Design the mount that holds a robot's sliding front bumper and its two switches under the base deck. Heights are from the floor, distances ahead of the robot's axis. The deck's underside is at 211 mm, with M4 threads 175 ahead, 35 and 95 to each side. Two M10 × 1 guide bushes sit 90 to each side at height 128, their flanges seated 196 ahead. The microswitches, 27.8 × 10.3 mm, lie flat at height 123, centred 42 to each side, with their bases 204 ahead and M3 screws. The bumper's inner edge rests 225 ahead across the middle 119 mm and must be stopped there after 4 mm, so that no push goes through the switches. Three sensor leads pass at height 170, one in the middle and one 42 to each side, in rubber grommets for 16 mm holes. Someone may push the robot against a wall with 150 N. 600 a year.

Everything hangs 83 mm below the deck, so a push on the guides tries to peel the mount off its screws. I bend it from 3 mm steel, zinc-plated, with a top flange for the four screws and two side cheeks that run back 42 mm and bear on the deck.

With 150 N on one guide, the screws hold 150 × 83 / 21 = 593 N. If only half the flange's width carries that, it sees 593 × 19.5 / 153 = 76 MPa, against a yield of 235. A crash is another matter, still to be tested.

A tongue cut from the web and bent forward makes the switches' shelf. It is 124 mm wide and ends 221 mm ahead, exactly 4 mm behind the resting bumper. The guide holes are 11 mm, which lets the M10 bushes be set to the bumper.

The part in build123d (millimetres):

```python
"""Bumper bracket. Its two cheeks bear on the deck."""

import math
from build123d import *

CLEAR = {3: 3.4, 4: 4.5, 5: 5.5, 6: 6.6}  # clearance holes; a hole of the nominal size is tapped
DECK_Z = 211
GUIDE_X = 90
GUIDE_Z = 128
GUIDE_WEB = -196
GUIDE_THREAD = 10
SWITCH_AT = (42, -204)
SWITCH_BODY = (27.8, 10.3, 15.9)
SHELF_HALF, SHELF_EDGE = 62, -221  # the switches' shelf, which also stops the bumper's middle


def contour(points, inset=0.0, closed=False):
    """Lines and arcs through points (x, y, corner radius), moved to their left by inset."""
    spots = [Vector(p[0], p[1]) for p in points]
    ways = [(b - a).normalized() for a, b in zip(spots, spots[1:] + spots[:1])]
    stations = []
    for i, (spot, point) in enumerate(zip(spots, points)):
        before = ways[i - 1] if closed or i else ways[0]
        after = ways[i] if closed or i < len(spots) - 1 else before
        turn = math.atan2(before.cross(after).Z, before.dot(after))
        left = Vector(-before.Y - after.Y, before.X + after.X).normalized()
        apex = spot + left * (inset / math.cos(turn / 2))
        radius = max(point[2] - math.copysign(1, turn) * inset, 0) if len(point) > 2 else 0
        reach = radius * math.tan(abs(turn) / 2)
        crest = apex + left * math.copysign(radius / math.cos(turn / 2) - radius, turn)
        stations.append((apex - before * reach, crest, apex + after * reach))
    edges = []
    for i, (start, crest, end) in enumerate(stations):
        if (end - start).length > 1e-6:
            edges.append(Edge.make_three_point_arc(start, crest, end))
        following = stations[(i + 1) % len(stations)][0]
        if (closed or i < len(stations) - 1) and (following - end).length > 1e-6:
            edges.append(Edge.make_line(end, following))
    return edges


def outline(points, inset=0.0):
    """The face inside points, which run anticlockwise."""
    return Face(Wire(contour(points, inset, closed=True)))


def strip(points, near, far):
    """The section of a wall or bent sheet between two insets of a line."""
    a, b = contour(points, near), contour(points, far)
    return Face(Wire([*a, *b, Edge.make_line(a[0] @ 0, b[0] @ 0), Edge.make_line(a[-1] @ 1, b[-1] @ 1)]))


def prism(face, plane, start, end):
    """A face laid on a plane and drawn along its normal from start to end."""
    return Solid.extrude(plane.offset(start) * face, plane.z_dir * (end - start))


def block(x, y, z):
    return Solid.make_box(x[1] - x[0], y[1] - y[0], z[1] - z[0], Plane((x[0], y[0], z[0])))


def rod(d, start, way, length, draft=0.0):
    """A round bar, boss or bore; with draft it narrows along its way."""
    plane = Plane(origin=start, z_dir=way)
    if draft:
        return Solid.make_cone(d / 2, d / 2 - length * math.tan(math.radians(draft)), length, plane)
    return Solid.make_cylinder(d / 2, length, plane)


def upright(d, at, low, high):
    return rod(d, (*at, low), (0, 0, 1), high - low)


def holes(d, points, low=-1, high=1400):
    cut(*(upright(d, p, low, high) for p in points))


def cut(*shapes):
    add(list(shapes), mode=Mode.SUBTRACT)


Y = Vector(0, 1, 0)
SIDE = Plane.YZ
GUIDE_SCREWS = [(x, GUIDE_WEB + 21) for x in (-95, -35, 35, 95)]
BRACKET_LEAD_Z, BRACKET_LEAD_HOLE = 170, 16
BRACKET_LEADS = [(x, GUIDE_WEB, BRACKET_LEAD_Z) for x in (-SWITCH_AT[0], 0, SWITCH_AT[0])]
SWITCH_HOLES = [(11.1, 2.8), (-11.1, 13.1)]  # along and above the base of a 28 mm microswitch: 22.2 x 10.3
SWITCH_SHELF = GUIDE_Z - SWITCH_BODY[1] / 2
SWITCH_SCREWS = [(side * (SWITCH_AT[0] + x), SWITCH_AT[1] - up) for side in (1, -1) for x, up in SWITCH_HOLES]

low, half, back = GUIDE_Z - 14, 102, GUIDE_WEB + 42
with BuildPart() as bracket:
    extrude(SIDE * strip([(GUIDE_WEB, low), (GUIDE_WEB, DECK_Z, 6), (GUIDE_WEB + 32, DECK_Z)], -3, 0), half, both=True)
    cheeks = prism(strip([(-half - 7, back), (-half - 7, GUIDE_WEB, 6), (half + 7, GUIDE_WEB, 6), (half + 7, back)], 0, 3), Plane.XY, low, DECK_Z)
    add(cheeks & prism(outline([(GUIDE_WEB - 1, low), (GUIDE_WEB + 22, low), (back, DECK_Z - 30), (back, DECK_Z), (GUIDE_WEB + 9, DECK_Z), (GUIDE_WEB + 9, DECK_Z - 9), (GUIDE_WEB - 1, DECK_Z - 9)]), SIDE, -120, 120))
    cut(block((-SHELF_HALF - 4, SHELF_HALF + 4), (GUIDE_WEB - 1, GUIDE_WEB + 4), (0, SWITCH_SHELF + 7)))
    extrude(SIDE * strip([(SHELF_EDGE, SWITCH_SHELF), (GUIDE_WEB, SWITCH_SHELF, 3), (GUIDE_WEB, SWITCH_SHELF + 7)], -3, 0), SHELF_HALF, both=True)  # shelf for the switches
    holes(CLEAR[4], GUIDE_SCREWS, DECK_Z - 5)
    holes(3, SWITCH_SCREWS)
    cut(*(rod(GUIDE_THREAD + 1, (side * GUIDE_X, GUIDE_WEB - 1, GUIDE_Z), Y, 5) for side in (1, -1)))
    cut(*(rod(BRACKET_LEAD_HOLE, Vector(p) - Y, Y, 5) for p in BRACKET_LEADS))

result = bracket.part
```
